Where the engine cover meets the rear hood, both need something to rest on and screw to. Design that support for our tracked carrier.

Measure from the seam between the two sheets, on the centre plane, at their common underside.
- Upright plates stand at 495 mm to each side. Their inner faces are usable from 80 mm ahead of the seam up to the seam itself.
- The cover's M8 screws are 29 mm ahead of the seam and the hood's 31 mm behind it, all at 300 mm to each side.
- The hood's top is flat to 450 mm each side, then curves down.
- An air hose passes 138 mm below.

It carries the sheets and a mechanic's hand or knee, 500 N in the middle. It is not a step. Twelve are needed yearly, for hot, oily surroundings.

One flat strip can serve both sheets if it spans the uprights and reaches both sides of the seam. I cut it by laser from 10 mm S355 and weld its ends to the plates. Ten millimetres gives the four M8 screws a full thread without weld nuts.

In the middle it is 110 mm wide, from 54 mm ahead of the seam to 56 mm behind. Near the ends it narrows to 45 mm, all ahead of the seam. There it lands on the uprights and stays clear of the hood's curved shoulders.

For 500 N in the middle, taking the ends as free to turn, the moment is 500 × 0.99 / 4 = 124 N m. The section has 110 × 10² / 6 = 1,830 mm³, so the stress is 68 MPa. It would sag about 5 mm, which is acceptable under a knee and is why nobody should stand on it.

The part in OpenSCAD (millimetres):

```openscad
/* Hood ledge. x runs to the rear, y to the right and z up, from the carrier's own origin on the ground: the seam lies at x = 959, and the sheets' underside at z = 1458.5. */

$fn = 96;

HULL_T = 10;
TOWER_Y = [495, 645];
HOOD_Z = 1460;
HOOD_T = 1.5;
COVER_SCREWS = [for (y = [-300, 300]) [930, y]];
HOOD_SCREWS = [for (y = [-300, 300]) [990, y]];

function xy(p) = [p.x, p.y];
function unit(v) = v / norm(v);

// The points of an arc of radius r that rounds the corner at, between before and after.
function arc(before, at, after, r) =
    let (
        back = unit(before - at),
        on = unit(after - at),
        half = acos(back * on) / 2,
        centre = at + unit(back + on) * r / sin(half),
        start = at + back * r / tan(half) - centre,
        from = atan2(start.y, start.x),
        sweep = (cross(back, on) < 0 ? 1 : -1) * (180 - 2 * half),
        steps = ceil($fn * abs(sweep) / 360)
    )
    [for (i = [0 : steps]) centre + r * [cos(from + sweep * i / steps), sin(from + sweep * i / steps)]];

// A closed outline through corners [u, v, radius]; radius 0 leaves the corner sharp.
module rounded(corners) {
    n = len(corners);
    polygon([
        for (i = [0 : n - 1])
            let (here = corners[i])
            each here[2] > 0
                ? arc(xy(corners[(i + n - 1) % n]), xy(here), xy(corners[(i + 1) % n]), here[2])
                : [xy(here)]
    ]);
}

module holes(d, centres) {
    for (at = centres)
        translate(at) circle(d = d);
}

HOOD_UNDER = HOOD_Z - HOOD_T;

half = [[905, TOWER_Y[0], 0], [950, TOWER_Y[0], 0], [950, 440, 10], [1015, 400, 10]];

module ledge() {
    translate([0, 0, HOOD_UNDER - HULL_T])
        linear_extrude(HULL_T)
            difference() {
                rounded([
                    each half,
                    for (i = [len(half) - 1 : -1 : 0]) [half[i].x, -half[i].y, half[i][2]]
                ]);
                holes(8, concat(COVER_SCREWS, HOOD_SCREWS));
            }
}

ledge();
```
